The posts of a robot's portal are bolted to the side of its drive units, two M8 bolts at each joint. The same piece is wanted on both sides of the post: under the bolt heads, and between post and unit.
- Post: slotted aluminium profile, 80 wide. The bolts pass through its slots, 40 mm apart. Each slot's mouth is 8.2 mm wide.
- Bolt heads are 14 mm across; each bolt is tightened to 12 kN.
- The unit's side carries screw heads 2.75 mm high, and the post must not rest on them.
- Crops brush past, so it should stand out as little as possible.
- Outdoors, 400 a year.

A 14 mm bolt head over an 8.2 mm slot touches only about 46 mm² of the profile's lips, and 12 kN would press on them with 260 MPa, more than the soft aluminium stands. Through a 3 mm plate the force spreads at about 45 degrees to a 20 mm circle, which touches some 157 mm² and presses with 76 MPa.

It is 80 × 40 mm, as wide as the post, with 4 mm corners that don't catch plants and two 9 mm holes 40 mm apart.

The thickness comes from its second job. As a spacer it must be thicker than the 2.75 mm screw heads: 3.04 mm sheet clears them by 0.3 mm, and is thin enough to stay out of the crop's way. Stainless 304 is stiff for its thickness, and doesn't rust where the bolts wear through the black coat. Laser cutting finishes the shape; tumbling rounds the edges before powder coating.

The model, in FreeCAD:

```python
"""Clamp plate."""

import FreeCAD as App
import Part
from FreeCAD import Vector

CLEAR = {3: 3.4, 4: 4.5, 5: 5.5, 6: 6.6, 8: 9, 10: 11}
BAR = 40  # 40-series, slot 8; every bar of the portal is 40 x 80
CORES_40 = [-BAR / 2, BAR / 2]
PLATE = 3.04
CLAMP_SIZE = (80, 40)


def holes(shape, points, d):
    """Round holes through the plate."""
    return shape.cut([Part.makeCylinder(d / 2, PLATE + 2, Vector(x, y, -1)) for x, y in points])


length, width = CLAMP_SIZE
part = Part.makeBox(length, width, PLATE, Vector(-length / 2, -width / 2, 0))
corners = [e for e in part.Edges if e.BoundBox.ZLength > PLATE / 2]
part = part.makeFillet(4, corners)
part = holes(part, [(c, 0) for c in CORES_40], CLEAR[8])

result = part
Part.show(result)
```
